On the right of the motorcycle one flat piece has two jobs: it keeps the rider's heel off the swingarm and it holds the rear brake's master cylinder.

Datum is the lower frame hole, x rearward, y up, in mm. The piece lies on a tab with M6 threads at (75.5, 107.5) and (111, 112) and 5 mm dowels at (70.5, 88.5) and (109, 101), which stand 4.5 mm proud. A raised edge curves round the rear dowel at 9 mm radius. The cylinder hangs on two press-fitted posts with 9 mm seats, at (99, 164) and (123.5, 121.6); these seats are 5 mm long.

The brake pushes the cylinder up and forward, 60° above horizontal, with up to 1,850 N. The force acts 20 mm behind the posts' line and 11 mm off the mounting face. Protection must reach y = 188. Outdoor use; 400 a year.

The brake thrust governs. Its line passes about 63 mm from the middle of the dowels, which are 40 mm apart, so without help from screw friction one dowel carries about 3.8 kN. On 5 × 4.5 mm that is about 170 MPa of bearing pressure, which calls for a strong alloy: 7075-T6, 5 mm thick to match the posts' seats.

The thrust also acts 13.5 mm from the sheet's middle plane and bends it with 25 N m. Over some 50 mm of net width that is about 120 MPa, to be confirmed by a load test. I therefore keep the lower part solid and cut only a small three-cornered window higher up, behind the posts' line.

The top reaches y = 205. The foot's 8.5 mm radius clears the raised edge by 0.5 mm.

After laser cutting, the outline and window are milled, and the dowel and post holes reamed, the dowel holes to 5.05 mm so that the guard slips on. Edges are chamfered 0.8 mm and the part is anodised.

CAD program (FreeCAD, mm):

```python
"""Right guard."""

import math

import FreeCAD as App
import Part
from FreeCAD import Vector


def polar(radius, angle, about=(0, 0)):
    return about[0] + radius * math.cos(math.radians(angle)), about[1] + radius * math.sin(math.radians(angle))


CLEAR = {6: 6.6, 8: 8.5, 10: 10.5}  # clearance holes
REAR_SCREW, LEDGE_R = (109, 101), 9
RIGHT_SCREWS = [(75.5, 107.5), (111, 112)]
DOWELS = [(70.5, 88.5), REAR_SCREW]
DOWEL_D = 5
DOWEL_PLAY = 0.05
GUARD_T, GUARD_EDGE = 5, 0.8
GUARD_FOOT = [(68.5, 88, 4.5), (*REAR_SCREW, LEDGE_R - 0.5)]
CYLINDER_PITCH = 49
CYLINDER_ANGLE = -60
CYLINDER_TOP = (99, 164)
CYLINDER_LUG_HOLE = 9
CYLINDER_HOLES = [CYLINDER_TOP, polar(CYLINDER_PITCH, CYLINDER_ANGLE, CYLINDER_TOP)]
RIGHT_GUARD = GUARD_FOOT + [(*CYLINDER_HOLES[1], 10), (140.5, 199, 6.5), (143, 176, 29), (98, 153, 20)]
RIGHT_WINDOW = [(122, 136, 3), (131.5, 189, 3.5), (115, 173, 7)]
RIGHT_SEATS = [(DOWELS, DOWEL_D + DOWEL_PLAY), (CYLINDER_HOLES, CYLINDER_LUG_HOLE)]  # reamed


def outline(circles):
    """The closed wire that runs round the circles, tangent to each."""
    following = circles[1:] + circles[:1]
    ways = [math.degrees(math.atan2(b[1] - a[1], b[0] - a[0]) - math.asin((b[2] - a[2]) / math.dist(a[:2], b[:2]))) for a, b in zip(circles, following)]
    edges = []
    for i, (x, y, r) in enumerate(circles):
        start, turn = ways[i - 1] - 90, (ways[i] - ways[i - 1]) % 360
        first, middle, last = [Vector(*polar(r, start + a, (x, y))) for a in (0, turn / 2, turn)]
        edges.append(Part.Arc(first, middle, last).toShape())
        tangent = Vector(*polar(following[i][2], ways[i] - 90, following[i]))
        edges.append(Part.LineSegment(last, tangent).toShape())
    return Part.Wire(edges)


up = Vector(0, 0, GUARD_T)
body = Part.Face(outline(RIGHT_GUARD)).extrude(up)
body = body.cut(Part.Face(outline(RIGHT_WINDOW)).extrude(up))
rims = [e for e in body.Edges if e.BoundBox.ZLength < GUARD_T / 2]
body = body.makeChamfer(GUARD_EDGE, rims)

holes = []
for places, d in [(RIGHT_SCREWS, CLEAR[6]), *RIGHT_SEATS]:
    holes += [Part.makeCylinder(d / 2, GUARD_T, Vector(x, y, 0)) for x, y in places]

result = body.cut(holes)
Part.show(result)
```
